- A pocket on a machine's side for a hand-held teach pendant, 95 wide, 48 thick and 180 tall, about 0.6 kg.
- The operator drops it in and lifts it out with one hand, and can see most of its front while it is parked.
- Datum: midway between two M4 threads in a flat, upright steel wall. They are 50 mm apart on a level line.
- Free wall around the datum: 54 mm toward the rear, 78 mm toward the front, 58 mm upward, 130 mm downward. Above it a 1.5 mm panel lies on the wall, with screw heads 2.2 mm high.
- People brush past, so no sharp free corners toward them.
- Glue dust settles on everything and must not pack in the bottom.
- 200 a year.

An open-fronted pocket in 1.5 mm steel suits the use. It is one laser-cut blank: the back, two sides that turn in again as 14 mm lips, and a shelf folded out from the lower edge.

Inside it is 101 wide and 55 deep, which leaves the pendant 6 mm of play sideways and, past the screw heads, nearly 5 mm in depth for one-handed use. Between the lips 76 mm stays open, so most of the pendant's front shows. The folded lips also turn the free edges away from passers-by. Left square, the lips' four free corners, in the outermost face, and the shelf's two front corners would still be sharp, so all six are rounded to a 5 mm radius in the blank.

The pocket is 101 mm high, a little over half the pendant. The rest stands out as a grip. Its top is 56 mm above the screws and its sides 52 mm from the middle, inside the free wall.

The shelf is 94 wide and ends 50 mm out, short of the lips and sides. Dust falls through the gaps. They also let the brake fold the shelf past the sides.

Two 4.5 mm holes take the screws. It is powder coated.

The part in FreeCAD (millimetres):

```python
"""Pendant holder. Origin on the wall at the shelf's underside, 45 below the midpoint of the two screws; X points out of the wall, Y to the rear, Z up."""

import FreeCAD as App
import Part
from FreeCAD import Vector

SKIN = 1.5
HOLDER_W = 104
HOLDER_H = 101
HOLDER_OUT = 58
HOLDER_SCREWS = [(-25, 45), (25, 45)]
CORNER_R = 5  # people brush past the free corners
CLEAR = {3: 3.4, 4: 4.5, 5: 5.5, 6: 6.6, 8: 9}
RIGHT = Vector(1, 0, 0)
REAR = Vector(0, 1, 0)
UP = Vector(0, 0, 1)


def along(shape, way):
    """The straight edges parallel to way."""
    return [e for e in shape.Edges if isinstance(e.Curve, Part.Line) and abs(e.Curve.Direction.dot(way)) > 0.999]


def drill(shape, d, depth, way, points):
    return shape.cut([Part.makeCylinder(d / 2, depth, point, way) for point in points])


half, lip = HOLDER_W / 2, 14

# back, sides and lips
bottom = 4
height = HOLDER_H - bottom
outer = Part.makeBox(HOLDER_OUT, HOLDER_W, height, Vector(0, -half, bottom))
outer = outer.makeFillet(2 * SKIN, along(outer, UP))
inner = Part.makeBox(HOLDER_OUT - 2 * SKIN, HOLDER_W - 2 * SKIN, height, Vector(SKIN, SKIN - half, bottom))
inner = inner.makeFillet(SKIN, along(inner, UP))
opening = Part.makeBox(2 * SKIN, 2 * (half - lip), height, Vector(HOLDER_OUT - 2 * SKIN, lip - half, bottom))
channel = outer.cut(inner).cut(opening)


def shelf_block(offset, r):
    """A block with its low edge at the wall rounded."""
    width = HOLDER_W - 10
    block = Part.makeBox(HOLDER_OUT - 8, width, 20, Vector(offset, -width / 2, offset))
    edge = min(along(block, REAR), key=lambda e: e.CenterOfMass.x + e.CenterOfMass.z)
    return block.makeFillet(r, [edge])


shelf = shelf_block(0, 2 * SKIN).cut(shelf_block(SKIN, SKIN))

holder = channel.fuse(shelf).removeSplitter()
holder = holder.makeFillet(CORNER_R, [e for e in along(holder, RIGHT) if e.CenterOfMass.x > HOLDER_OUT - SKIN])  # the lips' four free corners
holder = holder.makeFillet(CORNER_R, [e for e in along(holder, UP) if HOLDER_OUT - 9 < e.CenterOfMass.x < HOLDER_OUT - 7])  # the shelf's two front corners
holder = drill(holder, CLEAR[4], SKIN, RIGHT, [Vector(0, y, z) for y, z in HOLDER_SCREWS])

result = holder
Part.show(result)
```
